Please design the piece that gives a lifting eye its thread on top of a box beam. The eye bolt is an M16 with a shank of 27 mm and a collar of 35 mm. The beam's top web is 12 mm thick and lies between two walls 84 mm apart, which rise 10 mm above it. Under the eye's axis, our datum, the web has an 18 mm hole.

Four eyes lift a fixture of up to 1,200 kg on a spreader beam, so the pull is straight up. Any two must bear it all: 5.9 kN each. The collar has to seat fully, clear of the walls. The piece is welded to the web. Yearly need: eight.

The web alone is too thin for an M16 eye, so a block of S235 plate adds the thread. It is 20 mm thick, which gives 1.25 diameters of thread. The last 7 mm of the shank drop into the hole in the web. The top stands 10 mm above the walls, and the collar seats on it without touching them.

In plan it is 62 × 70 mm. Across the beam that leaves 7 mm to each wall, room for a fillet weld all round. The 35 mm collar lies well inside both sizes.

The blank is laser cut. The M16 thread is tapped through after the frame is welded, so that heat and spatter don't spoil it.

The model, in FreeCAD:

```python
"""Eye pad."""

import FreeCAD as App
import Part
from FreeCAD import Vector

PLATE = 20                                              # thickness of the pad
EYE_PAD = (62, 70)
EYE_THREAD = 16


def plate(wide, long, radius, thick=PLATE):
    """A plate that lies evenly about z = 0."""
    box = Part.makeBox(wide, long, thick, Vector(-wide / 2, -long / 2, -thick / 2))
    corners = [e for e in box.Edges if e.BoundBox.ZLength > thick / 2]
    return box.makeFillet(radius, corners)


def through(shape, points, d):
    for x, y in points:
        shape = shape.cut(Part.makeCylinder(d / 2, PLATE + 2, Vector(x, y, -PLATE / 2 - 1)))
    return shape


wide, long = EYE_PAD
part = plate(wide, long, 3)
part = through(part, [(0, 0)], EYE_THREAD)

result = part
Part.show(result)
```
